- Job: one panel in the bottom skin of a bonded sandwich vehicle, 2,400 mm wide. It holds two castor units and two levelling feet.
- Datum: middle of the panel's underside; x across, +y toward the vehicle's middle.
- Neighbouring panels are 25 mm thick and overlap this one by 50 mm, centred on y ±550. There the +y neighbour keeps its upper half and the -y neighbour its lower half. Two 8 mm dowels per joint sit at x ±1,050, under an 80 mm rib.
- Castor units at (±850, 100) go in from below. Their largest inner part is 340 mm square with 20 mm corner radii. A 440 mm flange stays underneath, with 13.5 mm holes for M12 at ±195 each way.
- Feet at (±530, 250) have M30 x 1.5 spindles.
- Each castor or foot pushes up with 9 kN.
- Dry hall; 20 a year.

The panel has to pass two castor units through itself and still join its neighbours flush. It is routed from 25 mm 6061 tooling plate, the neighbours' thickness, so that the underside stays flush.

The castor openings are 350 mm square, 5 mm clear of the 340 mm part on each side. Their 30 mm corner radii still let its corners through. The M12 threads are tapped straight into the plate, with almost 35 mm of metal between each hole and the opening's round corner. The castor's load presses its flange up against the panel, so these screws do not carry it.

The feet screw directly into M30 x 1.5 threads through the full 25 mm. There 9 kN spreads over π x 30 x 25 mm, about 4 MPa.

Each end is milled to half thickness over 50 mm: the lower half stays at +y, the upper at -y. Turned round, the same panel serves the other half of the vehicle.

CAD program (build123d, mm):

```python
"""Castor floor."""

from functools import cache
from itertools import product as crossed
from build123d import *

LENGTH = 8000
WIDTH = 2400
SKIN = 25
CORNER = 70
SEGMENT = 1100  # skins are split over the ribs to fit the router
LAP, LAP_DOWEL_X = 50, 1050  # neighbours overlap by half their thickness, and are bonded and dowelled there
BAYS = [k * SEGMENT for k in range(-3, 4)]
END_REACH = LENGTH / 2 - BAYS[-1]
WINDOW_R = 30
MOUNT_THREAD = 12
FOOT_THREAD = 30
FOOT_X, END_FOOT_Y, INNER_FOOT_Y = 530, 3350, 850
CASTOR_X, CASTORS_Y = 850, (-3000, -1000, 1000, 3000)
CASTOR_OPENING = 350
CASTOR_MOUNT = 195
DOWEL_D = 8
FLIP = Rot(180, 0, 0)


def four(x, y=None):
    """The corners of a rectangle about the origin."""
    y = x if y is None else y
    return list(crossed((-x, x), (-y, y)))


def moved(points, x=0, y=0):
    return [(p[0] + x, p[1] + y) for p in points]


def underneath(points, z=0):
    return [Pos(x, y, z) * FLIP for x, y in points]


@cache
def hole_form(*steps):
    """The room that drills leave, from (diameter, depth) pairs."""
    with BuildPart() as form:
        with BuildSketch(Plane.XZ):
            corners = [(0, 0), *((d / 2, -z) for d, z in steps)]
            Polygon(*corners, *([(0, corners[-1][1])] if steps[-1][0] else []), align=None)
        revolve(axis=Axis.Z)
    return form.part


def cut(places, *steps):
    form = hole_form(*steps)
    with Locations(*places):
        add(form, mode=Mode.SUBTRACT)


def drill(places, d, depth):
    cut(places, (d, 0), (d, depth))


def slab(length, width, height, radius, at=(0, 0, 0), mode=Mode.ADD):
    """A plate or pocket with round corners, standing on at."""
    with BuildSketch(Plane(at)) as outline:
        RectangleRounded(length, width, radius)
    extrude(outline.sketch, height, mode=mode)


def block(x, y, z, mode=Mode.ADD):
    """A box between pairs of coordinates."""
    with Locations((sum(x) / 2, sum(y) / 2, sum(z) / 2)):
        Box(abs(x[1] - x[0]), abs(y[1] - y[0]), abs(z[1] - z[0]), mode=mode)


def skin_outline(reach=None):
    """One segment about the middle of its bay, with its laps; an end segment reaches further toward -y and has its corners cut."""
    x, y = WIDTH / 2, (SEGMENT + LAP) / 2
    if reach is None:
        return [(-x, -y), (x, -y), (x, y), (-x, y)]
    corner = CORNER - (END_REACH - reach)
    return [(corner - x, -reach), (x - corner, -reach), (x, corner - reach), (x, y), (-x, y), (-x, corner - reach)]


def lap_dowels(*ends):
    return [(s * LAP_DOWEL_X, end * SEGMENT / 2) for end in ends for s in (-1, 1)]


def skin(reach=None, middle=False):
    """At each seam the segment nearer the plate's middle, which lies toward +y, keeps the upper half."""
    with BuildSketch() as outline:
        Polygon(*skin_outline(reach), align=None)
    extrude(outline.sketch, SKIN)
    for end in (1,) if reach else (-1, 1):
        relieved = (SKIN / 2, SKIN) if end > 0 and not middle else (0, SKIN / 2)
        block((-WIDTH, WIDTH), (end * (SEGMENT - LAP) / 2, end * SEGMENT), relieved, Mode.SUBTRACT)
        drill(underneath(lap_dowels(end)), DOWEL_D, SKIN)


INNER_FEET, END_FEET = ([(s * FOOT_X, y) for s in (-1, 1)] for y in (SEGMENT - INNER_FOOT_Y, BAYS[-1] - END_FOOT_Y))


def castor_bays(y, feet):
    for s in (-1, 1):
        slab(CASTOR_OPENING, CASTOR_OPENING, SKIN, WINDOW_R, (s * CASTOR_X, y, 0), Mode.SUBTRACT)
        drill(underneath(moved(four(CASTOR_MOUNT), s * CASTOR_X, y)), MOUNT_THREAD, SKIN)
    drill(underneath(feet), FOOT_THREAD, SKIN)


with BuildPart() as floor:
    skin()
    castor_bays(CASTORS_Y[1] - BAYS[2], INNER_FEET)

result = floor.part
```
